The lower shell of a child's two-key remote. Datum: the remote's centre in the parting plane, y toward the emitter, z up; sizes in mm.

- The upper shell is a slot shape, 75 x 42, with outer edges rounded to 6.5. The remote's underside lies no lower than z -9.
- The upper shell has 1.7 pilot holes that end at z 6.1, at (±12.6, 13) and (±15.3, -21), and pegs of 1.9 reaching 2.4 down at (±18.1, -2).
- A circuit board, 1.2 thick, lies on z 0. The front pilots start on top of it. Each key takes 1.6 N.
- A contact strip, 0.3 thick, is soldered under the board from (5, 2.4) to (5, -1.6). The cell levers at it.
- A drawer for the coin cell, 23 wide, z -6.4 to 3.8, slides in from the end at y -37.5.
- The emitter, 3 across, leaves at the other end at z -0.25.
- 100,000 a year.

A shell with this much inside it is a moulding. ABS stands drops, and the wall is 1.5 mm. It is 8 mm deep, half of a 16 mm remote.

Four wells take 2 x 8 mm screws from below. Their webs are 2.5 mm thick, so 5.5 mm of each screw stands above the parting and stops 0.6 mm short of the pilot's end. The front pair also clamps the board. Two sockets of 2 mm take the pegs.

Two rails, 21 mm long, do two jobs: they guide the drawer, and their tops carry the board under the thumb. A post ends 0.05 mm below the contact strip's foot, so the cell cannot peel its solder joint.

Under the drawer the floor would run out to a feather edge, because the outside is rounded there. It is cut back 3.2 mm inside the outline and ends blunt, 0.6 mm thick.

The part in FreeCAD (millimetres):

```python
"""Remote bottom."""

import math

import FreeCAD as App
import Part
from FreeCAD import Vector

DRAFT, FINE = 1, 0.7  # degrees: the first on posts, wells and the sill's edge, the second on the rails
GAP = 0.15  # between neighbouring mouldings
LEAD = 0.25  # lead-in chamfers
SCREW_CLEAR = 2.3
SCREW_WELL = 4.8
PEG_D, PEG_LONG, PEG_POST = 2, 2.5, 3.8  # locating pegs
LAMP_D = 3
REMOTE_L, REMOTE_W, REMOTE_T, REMOTE_R = 75, 42, 16, 6.5
REMOTE_WALL = 1.5
REMOTE_BOARD_Z = 0
REMOTE_SCREWS, REMOTE_WEB = ((12.6, 13), (-12.6, 13)), 2.5
END_SCREWS, REMOTE_PEGS = ((15.3, -21), (-15.3, -21)), ((18.1, -2), (-18.1, -2))
EMITTER_Y, EMITTER_Z = 33.2, -0.25
COIN_Y = -16
DRAWER_W, DRAWER_FLOOR, DRAWER_TOP, DRAWER_CAP = 23, -6.4, 3.8, -33.4
RAIL_R, SILL_BACK = 0.55, 3.2  # at the roots of the drawer's rails; its sill ends blunt, so far inside the outline
LEAF_T = 0.3
FACE_LEAF_AT = (5, 2.4)
DOWN = Vector(0, 0, -1)
AFT = Vector(0, 1, 0)


def tan(degrees):
    return math.tan(math.radians(degrees))


def post(at, way, d, length, draft=0.0):
    """A round post or hole that starts at at with diameter d and widens along way by draft."""
    if draft:
        return Part.makeCone(d / 2, d / 2 + length * tan(draft), length, Vector(*at), way)
    return Part.makeCylinder(d / 2, length, Vector(*at), way)


def socket(shape, at, way, d, length):
    """Cuts a hole with a lead-in, which starts at at with diameter d."""
    shape = shape.cut(post(at, way, d, length))
    return shape.cut(post(at, way, d + 2 * LEAD, 1.5 * LEAD, -45))


def slot(length, width, at=(0, 0, 0)):
    """The outline of a slot along y, centred on at."""
    r = width / 2
    s = length / 2 - r
    c = Vector(*at)
    a, b = c + Vector(r, -s, 0), c + Vector(r, s, 0)
    d, e = c + Vector(-r, s, 0), c + Vector(-r, -s, 0)
    return Part.Wire([
        Part.LineSegment(a, b).toShape(),
        Part.Arc(b, c + Vector(0, s + r, 0), d).toShape(),
        Part.LineSegment(d, e).toShape(),
        Part.Arc(e, c + Vector(0, -s - r, 0), a).toShape(),
    ])


def rib(room, at, size, depth, radius):
    """A rib with round ends, cut from a shell's room: it widens from at down to the wall, and meets it with that radius."""
    x, y, z = at
    length, width = size
    grow = 2 * depth * tan(FINE)
    outlines = [slot(length, width, at), slot(length + grow, width + grow, (x, y, z - depth))]
    room = room.cut(Part.makeLoft(outlines, True, True))
    floor = -REMOTE_T / 2 + REMOTE_WALL
    roots = [e for e in room.Edges
             if abs(e.CenterOfMass.x - x) < width
             and abs(e.CenterOfMass.y - y) < length / 2 + width
             and e.CenterOfMass.z < floor + 0.5]
    return room.makeFillet(radius, roots)


def slab(low, high):
    return Part.makeBox(*(b - a for a, b in zip(low, high)), Vector(*low))


def remote_body(inset=0.0):
    """The lower half of the remote's outer form."""
    depth = REMOTE_T / 2 - inset
    outline = slot(REMOTE_L - 2 * inset, REMOTE_W - 2 * inset)
    body = Part.Face(outline).extrude(Vector(0, 0, -depth))
    edges = [e for e in body.Edges if e.CenterOfMass.z < -depth + 0.01]
    return body.makeFillet(REMOTE_R - inset, edges)


def drawer_way(grow):
    return slab((-DRAWER_W / 2 - grow, -REMOTE_L / 2 - 1, DRAWER_FLOOR - grow), (DRAWER_W / 2 + grow, DRAWER_CAP + 8, DRAWER_TOP + grow))


REMOTE_BOSSES = REMOTE_SCREWS + END_SCREWS


def make_remote_bottom():
    room = remote_body(REMOTE_WALL)
    for side in (1, -1):  # rails that guide the drawer and carry the board
        room = rib(room, (side * (DRAWER_W / 2 + GAP + 0.6), COIN_Y + 2, REMOTE_BOARD_Z), (21, 1.1), 8, RAIL_R)
    room = room.cut(post((FACE_LEAF_AT[0], FACE_LEAF_AT[1] - 1.2, REMOTE_BOARD_Z - LEAF_T - 0.05), DOWN, 2, 7, DRAFT))  # holds the face leaf's foot to the board
    for x, y in REMOTE_BOSSES:
        room = room.cut(post((x, y, REMOTE_BOARD_Z), DOWN, SCREW_WELL + 2, 8, DRAFT))
    for x, y in REMOTE_PEGS:
        room = room.cut(post((x, y, 0), DOWN, PEG_POST, 8, DRAFT))

    bottom = remote_body().cut(room)
    bottom = bottom.cut(drawer_way(0.1))
    # the sill's edge
    edge = slab((-DRAWER_W / 2 - 0.1, -REMOTE_L / 2, -REMOTE_T), (DRAWER_W / 2 + 0.1, DRAWER_CAP + 8, DRAWER_FLOOR))
    edge = edge.cut(post((0, -(REMOTE_L - REMOTE_W) / 2, DRAWER_FLOOR), DOWN, REMOTE_W - 2 * SILL_BACK, REMOTE_T / 2, -DRAFT))
    bottom = bottom.cut(edge)
    bottom = bottom.cut(post((0, EMITTER_Y, EMITTER_Z), AFT, LAMP_D + 0.2, 6))
    for x, y in REMOTE_BOSSES:
        bottom = bottom.cut(post((x, y, REMOTE_BOARD_Z - REMOTE_WEB), DOWN, SCREW_WELL - 0.3, 8, DRAFT))
        bottom = bottom.cut(post((x, y, 0), DOWN, SCREW_CLEAR, 3))
    for x, y in REMOTE_PEGS:
        bottom = socket(bottom, (x, y, 0), DOWN, PEG_D, PEG_LONG + 0.3)
    return bottom.removeSplitter()


result = make_remote_bottom()
Part.show(result)
```
